Two of these a year form the sides of a quadrotor's tower and carry its legs and battery. Heights are from the upper core plate's top face. Five 2 mm decks meet the plate, centred at -97, -29, -1, 45 and 95 mm; each has two tabs 12 mm long, 18 mm either side of the middle, with an M2.5 nut between them. From -30 to 0 mm the core's ears stand out beyond 32 mm from the middle. Landing frames of 1.5 mm sheet lie against the ends, 69 mm from the middle; each has two slots for 8 mm tabs, 24 mm apart about -82 mm, and a screw hole between them. A switch with a 6 mm bush sits at -15 mm. The 1.6 kg drone may touch down at 0.5 m/s on one frame while drifting.

The decks meet this plate edge-on, so it is a flat sheet with slots, routed from 2 mm phenolic laminate. The slots are 2.2 mm wide, with a 0.4 mm lead-in on the inner face, because several decks must enter together. A screw between each pair of slots pulls its deck tight.

The waist narrows to 30 mm either side and so clears the core's ears. Below it the plate widens to 69 mm, where its own tabs and nut slots take the landing frames.

Three pairs of windows with diagonal braces save weight and keep the plate stiff in shear. A 40 by 15 mm vent at -45 mm leaves a neck about 12 mm wide at each end. Legs and battery hang on these, and a drifting touchdown is estimated at 59 MPa there, still to be tested.

The part in CadQuery (millimetres):

```python
"""Side plate. The top face looks into the tower, and leads the decks' tabs in."""

import math
import cadquery as cq

CLEAR_M25 = 2.7
PLATE = 2
SLOT_PLAY = 0.2
RELIEF_R = 1.1
NUT_SEAT, SCREW_SLOT, NUT_SLOT = 4, 9, 1.7  # from the plate's edge, and the slot's width
TAB_LEAD_IN = 0.4
SQUARE_NUT = 5
DECK_JOINT = (12, 36)
LEG_JOINT = (8, 24)
BRACE = 4.5
TOWER_DEPTH = 100
TOWER_TOP = 100
WAIST = 30
UPPER_CORE_Z, LOWER_CORE_Z, COMPUTER_DECK_Z, TOP_DECK_Z, SHELF_Z = -2, -30, 44, 94, -98
DECK_LEVELS = (LOWER_CORE_Z, UPPER_CORE_Z, SHELF_Z, COMPUTER_DECK_Z, TOP_DECK_Z)
SWITCH_Z, SWITCH_BUSH = -15, 6
BAY_HALF, BAY_TOP, BAY_BOTTOM = 69, -60, -104
BAY_VENT, BAY_VENT_Z = (40, 15), -45  # beside the power board; the battery bay and the legs hang on the necks at its ends
LEG_JOINT_Z = (BAY_TOP + BAY_BOTTOM) / 2


def mirrored(half):
    """A whole outline from its right half, given from the bottom up."""
    return [*half, *[(-x, y) for x, y in reversed(half)]]


def braced(width, height):
    """Four windows that leave a diagonal cross."""
    slope = math.degrees(math.atan2(height, width))
    windows = cq.Workplane("XY").rect(width, height).extrude(PLATE)
    brace = cq.Workplane("XY").rect(2 * width + 2 * height, BRACE).extrude(PLATE)
    for angle in (slope, -slope):
        windows = windows.cut(brace.rotate((0, 0, 0), (0, 0, 1), angle))
    return windows.edges("|Z").fillet(2)


def add_tabs(part, joint):
    """Two tabs with rounded tips and reliefs, and a nut slot between them, on each side edge of the battery bay."""
    length, pitch = joint
    sides = (-BAY_HALF, BAY_HALF)
    tab_levels = (LEG_JOINT_Z - pitch / 2, LEG_JOINT_Z + pitch / 2)
    relief = length / 2 + RELIEF_R
    part = (
        part.pushPoints([(x, y + dy) for x in sides for y in tab_levels for dy in (-relief, relief)])
        .circle(RELIEF_R)
        .cutBlind(PLATE)
    )
    tab = (
        cq.Workplane("XY")
        .box(PLATE, length, PLATE, centered=(False, True, False))
        .edges("|Z and >X")
        .fillet(TAB_LEAD_IN)
    )
    for y in tab_levels:
        right = tab.translate((BAY_HALF, y, 0))
        part = part.union(right).union(right.mirror("YZ"))

    # the T-slot for a screw and its square nut
    nut_x = BAY_HALF - NUT_SEAT - NUT_SLOT / 2
    return (
        part.pushPoints([(x, LEG_JOINT_Z) for x in sides])
        .slot2D(2 * SCREW_SLOT + CLEAR_M25, CLEAR_M25)
        .cutBlind(PLATE)
        .pushPoints([(-nut_x, LEG_JOINT_Z), (nut_x, LEG_JOINT_Z)])
        .slot2D(SQUARE_NUT + NUT_SLOT, NUT_SLOT, 90)
        .cutBlind(PLATE)
    )


def cut_tab_slots(part, places, joint):
    """Two slots along x for a thin plate's tabs, and the screw hole between them, at each place."""
    length, pitch = joint
    width = PLATE + SLOT_PLAY
    return (
        part.pushPoints(places)
        .circle(CLEAR_M25 / 2)
        .cutBlind(PLATE)
        .pushPoints([(x + dx, y) for x, y in places for dx in (-pitch / 2, pitch / 2)])
        .slot2D(length - 0.6 + width, width)
        .cutBlind(PLATE)
    )


half = [(BAY_HALF, BAY_BOTTOM), (BAY_HALF, BAY_TOP), (WAIST, LOWER_CORE_Z - 6), (WAIST, 6), (TOWER_DEPTH / 2, 12), (TOWER_DEPTH / 2, TOWER_TOP)]
bays = ((27, 40, 26), (70, 40, 38), (-74, 50, 36))  # height, width and depth of each pair of braced bays

part = cq.Workplane("XY").polyline(mirrored(half)).close().extrude(PLATE).edges("|Z").fillet(3)
part = add_tabs(part, LEG_JOINT)
part = cut_tab_slots(part, [(0, z + PLATE / 2) for z in DECK_LEVELS], DECK_JOINT)
for z, width, height in bays:
    windows = braced(width, height)
    for x in (width / 2 + 3, -width / 2 - 3):
        part = part.cut(windows.translate((x, z, 0)))

switch_windows = (
    cq.Workplane("XY")
    .pushPoints([(-17, SWITCH_Z), (17, SWITCH_Z)])
    .rect(14, 16)
    .extrude(PLATE)
    .edges("|Z")
    .fillet(3)
)
part = (
    part.cut(switch_windows)
    .pushPoints([(0, SWITCH_Z)])
    .circle(SWITCH_BUSH / 2 + 0.1)
    .cutBlind(PLATE)
    .pushPoints([(0, BAY_VENT_Z)])
    .slot2D(*BAY_VENT)
    .cutBlind(PLATE)
)

part = (
    part.faces(">Z")
    .wires()
    .filter(lambda wire: wire.BoundingBox().ylen < CLEAR_M25 - 0.1)
    .edges()
    .chamfer(TAB_LEAD_IN)
)

result = part
```
